Design the short shaft that takes torque from a coupling to the drive wheel of a 90 kg indoor robot. Distances run outward from the inboard face of the inner bearing.

1. Coupling hub: bore 12 mm, keyed 4 mm wide, from -21.5 to -7.5 mm. The shaft must stop short of the coupling's sliding disc at -21.5 mm.
2. Two 6002 bearings (15 mm bore, 9 mm wide) with a 10 mm spacer between them, from 0 to 28 mm. Their inner rings must be held both ways on the shaft. The housing holds the outer rings.
3. Wheel hub: bore 15 mm, keyed 5 mm wide, from 34 to 56 mm, clamped endways from outside by a screw and washer.
4. Torque: 14 N m peak, both directions. Wheel load: up to 420 N in the plane at 28 mm.
5. Need: 600 a year.

Torque settles this shaft, since the wheel's load acts only 4.5 mm from the outer bearing's centre. I turn it from C45 and mill two closed keyways.

The diameters step up from the coupling end, 12 then 15 mm, so the bearings are pressed on from there against a 20 mm collar. A circlip groove of 14.3 mm at the inner bearing's face holds them. The collar is 6 mm long and fills the gap to the wheel hub, which seats on its other side.

The weakest place is the coupling keyway, 2.5 mm deep. A 9.5 mm core remains: 16 × 14,000/(π × 9.5³) = 83 MPa, which C45 takes easily.

The shaft is 76.5 mm long. It ends 0.5 mm short of the coupling's disc, and 0.5 mm inside the hub's outer face, so the washer clamps the hub and not the shaft. An M6 thread 20 mm deep takes that screw.

The model, in OpenSCAD:

```openscad
// Axle, with z outward. z = 0 is its coupling end, which is -21 mm in the brief; the sizes named _X are counted from the robot's middle, where the brief's datum is 192 mm.

$fn = 96;
eps = 0.01;

PITCH = 1;  // M6
EDGE = 0.5;
ARM_X = 164;
ARM_W = 52;
MOTOR_X = ARM_X - ARM_W / 2;
HOUSING_X = ARM_X + ARM_W / 2;
SHAFT_D = 12;
SHAFT_L = 22;
COUPLING_HUB = 14;
COUPLING_DISC = 10;
SHAFT_GAP = 0.5;
COUPLING_L = 2 * COUPLING_HUB + COUPLING_DISC;
COUPLING_X = MOTOR_X + SHAFT_L + SHAFT_GAP - COUPLING_HUB;
COUPLING_SCREWS = [6.5, COUPLING_L - 6.5];
BEARING_BORE = 15;
BEARING_W = 9;
HOUSING_LIP = [27, 2];
SPACER_L = 10;
BEARINGS_X = [HOUSING_X + HOUSING_LIP[1], HOUSING_X + HOUSING_LIP[1] + BEARING_W + SPACER_L];
COLLAR_X = BEARINGS_X[1] + BEARING_W;
COLLAR_D = 20;
COLLAR_L = 6;
HUB_X = COLLAR_X + COLLAR_L;
HUB_L = 22;
AXLE_X = COUPLING_X + COUPLING_L - COUPLING_HUB + SHAFT_GAP;
AXLE_STEP_X = COUPLING_X + COUPLING_L + SHAFT_GAP;
AXLE_END_X = HUB_X + HUB_L - 0.5;
SHAFT_GROOVE = [14.3, 1.1];
// DIN 6885: width, length, depth in the shaft, in the hub
SMALL_KEY = [4, 12, 2.5, 1.8];
WHEEL_KEY = [5, 16, 3, 2.3];
SMALL_KEY_X = COUPLING_X + COUPLING_SCREWS[1];
WHEEL_KEY_X = HUB_X + 10.5;
AXLE_THREAD = 20;
SLIP_FIT = 0.02;

// A drilled hole that runs down from z = 0, with the drill's point.
module blind_hole(d, depth) {
    rotate_extrude()
        polygon([[0, eps], [0, -depth - 0.3 * d], [d / 2, -depth], [d / 2, eps]]);
}

// A blind thread that runs down from z = 0; the core hole goes three pitches further.
module tapped_hole(d, depth) {
    translate([0, 0, -depth])
        cylinder(d = d, h = depth + eps);
    blind_hole(d - PITCH, depth + 3 * PITCH);
}

// A closed keyway on the +y side of a shaft along z.
module key_seat(key, shaft_d, z) {
    translate([0, shaft_d / 2 - key[2], z])
        rotate([-90, 0, 0])
            linear_extrude(key[0])
                hull()
                    for (side = [-1, 1])
                        translate([0, side * (key[1] - key[0]) / 2])
                            circle(d = key[0]);
}

small = (SHAFT_D - SLIP_FIT) / 2;
seat = BEARING_BORE / 2;
collar = COLLAR_D / 2;
hub = (BEARING_BORE - SLIP_FIT) / 2;
step = AXLE_STEP_X - AXLE_X;
groove = BEARINGS_X[0] - AXLE_X;
first = COLLAR_X - AXLE_X;
second = HUB_X - AXLE_X;
end = AXLE_END_X - AXLE_X;

difference() {
    rotate_extrude()
        polygon([
            [0, 0], [small - EDGE, 0], [small, EDGE], [small, step],
            [seat - EDGE, step], [seat, step + EDGE],
            [seat, groove - SHAFT_GROOVE[1]], [SHAFT_GROOVE[0] / 2, groove - SHAFT_GROOVE[1]],
            [SHAFT_GROOVE[0] / 2, groove], [seat, groove],
            [seat, first], [collar, first], [collar, second], [hub, second],
            [hub, end - EDGE], [hub - EDGE, end], [0, end]
        ]);
    key_seat(SMALL_KEY, SHAFT_D, SMALL_KEY_X - AXLE_X);
    key_seat(WHEEL_KEY, BEARING_BORE, WHEEL_KEY_X - AXLE_X);
    translate([0, 0, end])
        tapped_hole(6, AXLE_THREAD);
}
```
